- Joins a swivel castor to the tail of a steel wheel arm on a storage robot.
- Below: the castor's top plate, 96 mm across the robot, 78 mm along it and 4 mm thick, with four holes for M8 at 80 x 60 mm. Datum: the middle of that plate, which is the swivel axis.
- Above: the arm, an upright S235 plate 12 mm thick that runs along the robot. Its outer face is 20 mm inboard of the swivel axis. The height of its lower edge can follow this part.
- The castor carries 970 N when the robot is laden. Its wheel trails by 22 mm and may point any way.
- The castor must be replaceable from below, with no access to nuts above.
- 200 a year, for dry indoor use.

The arm stands beside the swivel axis, so this plate works as a short bracket. At worst the wheel trails outward, and the load acts 20 + 22 = 42 mm from the arm's face. 970 N x 42 mm over a section 78 x 8 mm gives 49 MPa, which is low for S235.

The outline repeats the castor's plate, 96 x 78 mm with 6 mm corners, so the castor is backed over its whole face. It is laser-cut from 8 mm sheet and welded under the arm's edge.

Four M8 threads go right through and are tapped after welding. A 12 mm screw passes the castor's 4 mm plate, fills the 8 mm of thread and ends flush, so nothing is needed on top. The pad is powder-coated together with the arm.

The model, in build123d:

```python
"""Castor pad.

The origin lies on the floor, on the castor's swivel axis; x runs across the robot, y along it and z up.
The castor's plate meets the pad at z = 94.
"""

import math
from build123d import *

FRAME_T = 8
CASTOR_X = 320
CASTOR_Y = (-410, 745)
CASTOR_H, CASTOR_PLATE, CASTOR_PLATE_T, CASTOR_HOLES = 94, (96, 78, 6), 4, (40, 30)
UP = (0, 0, 1)
SIDES = (-1, 1)
HERE = Location()
CUT = Mode.SUBTRACT


def facing(point, way, x=None):
    """A place at point whose z points that way."""
    return Location(Plane(point, x_dir=x, z_dir=way))


def corners(u, v):
    return [(a * u, b * v) for a in SIDES for b in SIDES]


CASTOR_AT = [Pos(s * CASTOR_X, y, 0) for y in CASTOR_Y for s in SIDES]


class Screws:
    """Like screws: where their heads bear and which way they point, at each of the places "on" (or on both sides, if paired)."""

    sets = []

    def __init__(self, kind, points, way, on=(HERE,), paired=False, body="base"):
        flips = SIDES if paired else (1,)
        self.enlist(kind, [[place * facing((s * x, y, z), (-s * way[0], -way[1], -way[2])) for x, y, z in points] for place in on for s in flips], body)

    def enlist(self, kind, rows, body):
        self.kind, self.rows = kind, rows
        self.size, self.length = (int(n) for n in kind.split(" M")[1].split("x"))
        self.spots = [spot for row in rows for spot in row]
        first = 1 + sum(len(other.spots) for other in self.sets if other.kind == kind)
        self.names = [[f"{kind}-{first + r * len(row) + k}" for k in range(len(row))] for r, row in enumerate(rows)]
        self.bodies = [body] * len(rows) if isinstance(body, str) else body
        self.sets.append(self)

    def seen_from(self, place):
        return [place.inverse() * spot for spot in self.spots]


def at_level(points, z):
    return [(x, y, z) for x, y in points]


ARMS = ("left arm", "right arm")
CASTOR_SCREWS = Screws("Cap screw M8x12", at_level(corners(*CASTOR_HOLES), CASTOR_H - CASTOR_PLATE_T), UP, CASTOR_AT, body=("base", "base", *ARMS))


def level(z):
    return Plane.XY.offset(z)


def rounding(before, corner, after, radius):
    """Start, middle and end of the arc that rounds a corner."""
    u, v = (before - corner).normalized(), (after - corner).normalized()
    half = math.radians(u.get_angle(v)) / 2
    return [corner + u * (radius / math.tan(half)), corner + (u + v).normalized() * (radius / math.sin(half) - radius), corner + v * (radius / math.tan(half))]


def outline(plane, points):
    """A sketch through points (u, v); (u, v, radius) rounds that corner."""
    flat = [Vector(p[0], p[1]) for p in points]
    runs = [rounding(flat[k - 1], flat[k], flat[(k + 1) % len(flat)], p[2]) if len(p) > 2 else [flat[k]] for k, p in enumerate(points)]
    with BuildSketch(plane) as sketch:
        with BuildLine():
            for run, following in zip(runs, runs[1:] + runs[:1]):
                if len(run) > 1:
                    ThreePointArc(*run)
                if (following[0] - run[-1]).length > 1e-6:
                    Line(run[-1], following[0])
        make_face()
    return sketch.sketch


def plate(plane, points, thickness, mode=Mode.ADD):
    extrude(outline(plane, points), amount=thickness, dir=plane.z_dir, mode=mode)


def oblong(u0, u1, v0, v1, radius=None):
    return [(u, v, radius) if radius else (u, v) for u, v in ((u0, v0), (u1, v0), (u1, v1), (u0, v1))]


def window(u, v, sizes, grown=0):
    """A rounded oblong of (width, height, radius) about u, v."""
    width, height, radius = sizes
    return oblong(u - width / 2 - grown, u + width / 2 + grown, v - height / 2 - grown, v + height / 2 + grown, radius + grown)


def boss(d, z0, z1, places=(HERE,), mode=Mode.ADD):
    with Locations(*[place * Pos(0, 0, (z0 + z1) / 2) for place in places]):
        Cylinder(d / 2, abs(z1 - z0), mode=mode)


def bore(d, z0, z1, places=(HERE,)):
    boss(d, z0, z1, places, CUT)


def tapped_holes(*sets, at=HERE, past=6):
    """Tapped right through."""
    for screws in sets:
        bore(screws.size, -screws.length - past, 1, screws.seen_from(at))


with BuildPart() as pad:
    plate(level(CASTOR_H), window(0, 0, CASTOR_PLATE), FRAME_T)
    tapped_holes(CASTOR_SCREWS, at=CASTOR_AT[2])

result = pad.part
```
